Covers the middle of a small air gripper, where a wedge moves up and down between two jaws. Chips that fall in there would jam it.

Datum: the gripper's axis, x along the jaws' travel, z from the gripper's base.
- It lies on the housing at z = 36.5, in a recess 1 mm deep and 18.2 mm long in x, which runs across the full width. The housing is 36 mm wide in y. Its solid cheeks begin 10.6 mm either side of the axis.
- Closed jaws come in to x = ±10 above that level. The fingers on them start at z = 39 and reach in to x = ±9.5. Jaws and fingers are 10 mm wide there.
- Each jaw opens by 6 mm. Below the plate its body runs in a slot 18.6 mm wide, open at the top, and comes up to z = 36.2. Its nose is bevelled at 45° and fills the slot's width only from x = ±6.8 when closed, ±12.8 when open. The wedge rises to z = 36.1.
- Two loose-fitting 2 mm pins stand in the cheeks at y = ±11.1, ending at z = 36.5. They must not climb out.
- It comes off for cleaning, with a small key. Coolant and chips all day.

300 a year.

The opening is flat, so a flat sheet is the natural cover. At 2 mm thick it stays 0.5 mm below the fingers' level. Stainless 304 stands the coolant without a coating, and laser cutting needs no tool.

The plate is 28 mm long and 36 mm wide, the full width of the housing. That width also covers both pins, so it keeps them down without parts of their own. The outer corners are rounded by 2 mm, so they do not catch a glove or a rag.

Two M2 screws at y = ±14.5 sit about mid-way in the solid cheeks. Their heads are countersunk, so that nothing stands up to hold chips. The cone takes about half of the thickness and leaves nearly 1 mm under it.

The open jaws set the length. A plain plate 18 mm long would clear the closed jaws, but it would end at x = ±9, and the bevelled noses of the open jaws fill the slot only from x = ±12.8, so four three-cornered holes of about 3.8 by 3.8 mm would lie open. This plate reaches x = ±14, 1.2 mm past that point.

A notch 11 mm wide and 5 mm deep in the middle of each end leaves 1 mm in front of each closed jaw and 0.5 mm on either side. With the jaws open, their noses lie under the notches, 0.3 mm below the plate. The fingers fit the notches too, so the plate lifts off past them.

The housing's recess has to suit: its designer is asked to make it 28.2 mm long instead of 18.2 mm.

The part in OpenSCAD (millimetres):

```openscad
// Two-jaw plate. z = 0 is its underside, which lies 36.5 above the gripper's base.

$fn = 96;

CLEARANCE = 2.4;  // M2
SUNK_HEAD = 2.24;  // ISO 10642 head, in diameters
TOP_PLATE_T = 2;
plate_l = 28;
plate_w = 36;
plate_notch_l = 5;
plate_notch_w = 11;
plate_screws = [[0, -14.5], [0, 14.5]];
corner_r = 2;
notch_r = 1;
eps = 0.01;

// Cuts down from z = 0.
module countersunk(d, depth) {
    r = SUNK_HEAD * d / 2;
    translate([0, 0, -depth - eps])
        cylinder(d = CLEARANCE, h = depth + 2 * eps);
    translate([0, 0, d / 2 - r])
        cylinder(r1 = d / 2, r2 = r + eps, h = r - d / 2 + eps);
}

module two_jaw_plate_outline() {
    offset(r = -notch_r) offset(delta = notch_r)
        offset(r = corner_r) offset(delta = -corner_r)
            difference() {
                square([plate_l, plate_w], center = true);
                for (x = [-plate_l / 2, plate_l / 2])  // notches clear the closed jaws
                    translate([x, 0])
                        square([2 * plate_notch_l, plate_notch_w], center = true);
            }
}

difference() {
    linear_extrude(TOP_PLATE_T)
        two_jaw_plate_outline();
    for (p = plate_screws)
        translate([p[0], p[1], TOP_PLATE_T])
            countersunk(2, TOP_PLATE_T);
}
```
